In a power-off brake the hub ties the armature to the motor's shaft. Datum: rear face of the bearing's inner ring, z rearward.
- Shaft 14.98 mm across. Key 5 x 5 x 20, from z 10 to 30, its top at radius 9.5.
- A 0.5 mm shim lies on each side of the hub; a retaining ring stands at z 36.5.
- Brake body: bore 26 mm, z 0 to 27, standing still round the hub. It works by a permanent magnet.
- Armature 56 mm across, z 27.3 to 31. It hangs on a flat spring, z 31 to 31.5, which needs three 3 mm rivets on a 42 mm circle, at 60, 180 and 300° from the key.
- 5 N m either way, 4,000 rpm when released. The armature's gap is only 0.3 mm.
- 3,000 a year.

The hub has to reach through the brake body and then spread out to the rivets, so it is a sleeve with a flange, turned from 6061-T6 bar. Aluminium is light and draws no field from the brake's magnet.

The sleeve is 24 mm across and clears the 26 mm bore by 1 mm a side. Its length of 31 mm, on a 0.5 mm shim, puts the flange's face exactly behind the spring at z 31.5. Picking the shim corrects the 0.3 mm gap, so the length needs no fine tolerance.

The flange is 56 mm across, like the armature, and 4.5 mm thick. Its three 3.1 mm holes take the rivets. Each carries 5 N m / 21 mm / 3 = 79 N.

The keyway is broached right through. The key presses with about 590 N on 15 x 2 mm, some 20 MPa, which aluminium bears. Above the middle of the keyway 2.2 mm of sleeve is left, and at its corners 1.9 mm. Chamfers at both ends of the bore ease it onto the shaft.

The part in CadQuery (millimetres):

```python
"""Brake hub. Z runs rearward from the sleeve's front end, which stands at z 0.5 in the brief; the keyway lies on +X.
Names ending in _Z are places along the motor, from its flange face."""

import cadquery as cq
from math import cos, radians, sin


def polar(radius, angle):
    return radius * cos(radians(angle)), radius * sin(radians(angle))


def spaced(count, first=0):
    return [first + 360 * k / count for k in range(count)]


def circle_of(diameter, angles):
    return [polar(diameter / 2, angle) for angle in angles]


LEAD = 0.5  # lead-in chamfers
REAR_BEARING = (17, 24.4, 40, 12)  # 6203
REAR_BEARING_Z = 145
BRAKE_Z = REAR_BEARING_Z + REAR_BEARING[3]
BRAKE_R = 28
BRAKE_L = 27
BRAKE_GAP, ARMATURE_T, BRAKE_SPRING_T = 0.3, 3.7, 0.5
BRAKE_HUB_BORE, BRAKE_SLEEVE_R, BRAKE_HUB_T = 15, 12, 4.5
BRAKE_SHIM = (BRAKE_HUB_BORE / 2 + 0.05, 10.5, 0.5)
BRAKE_SLEEVE_L = BRAKE_L + BRAKE_GAP + ARMATURE_T + BRAKE_SPRING_T - BRAKE_SHIM[2]
BRAKE_HUB_L = BRAKE_SLEEVE_L + BRAKE_HUB_T
RIVETS = circle_of(42, spaced(3, 60))
RIVET_HOLE = 3.1
BRAKE_KEY = dict(w=5, h=5, length=20, z=BRAKE_Z + 20, floor=4.5, roof=9.8)  # DIN 6885 A


def through_bore(diameter, length):
    r = diameter / 2
    return [(r + LEAD, 0), (r, LEAD), (r, length - LEAD), (r + LEAD, length)]


BRAKE_HUB_SKIN = [(BRAKE_SLEEVE_R - LEAD, 0), (BRAKE_SLEEVE_R, LEAD), (BRAKE_SLEEVE_R, BRAKE_SLEEVE_L), (BRAKE_R - LEAD, BRAKE_SLEEVE_L),
                  (BRAKE_R, BRAKE_SLEEVE_L + LEAD), (BRAKE_R, BRAKE_HUB_L)]

keyway = cq.Workplane("XY").box(BRAKE_KEY["roof"], BRAKE_KEY["w"], BRAKE_HUB_L, centered=(False, True, False))

hub = (
    cq.Workplane("XZ")
    .polyline([*BRAKE_HUB_SKIN, *through_bore(BRAKE_HUB_BORE, BRAKE_HUB_L)[::-1]])
    .close()
    .revolve(360, (0, 0), (0, 1))
    .cut(keyway)
    .faces(">Z")
    .workplane(origin=(0, 0, 0))
    .pushPoints(RIVETS)
    .hole(RIVET_HOLE, BRAKE_HUB_T)
)

result = hub
```
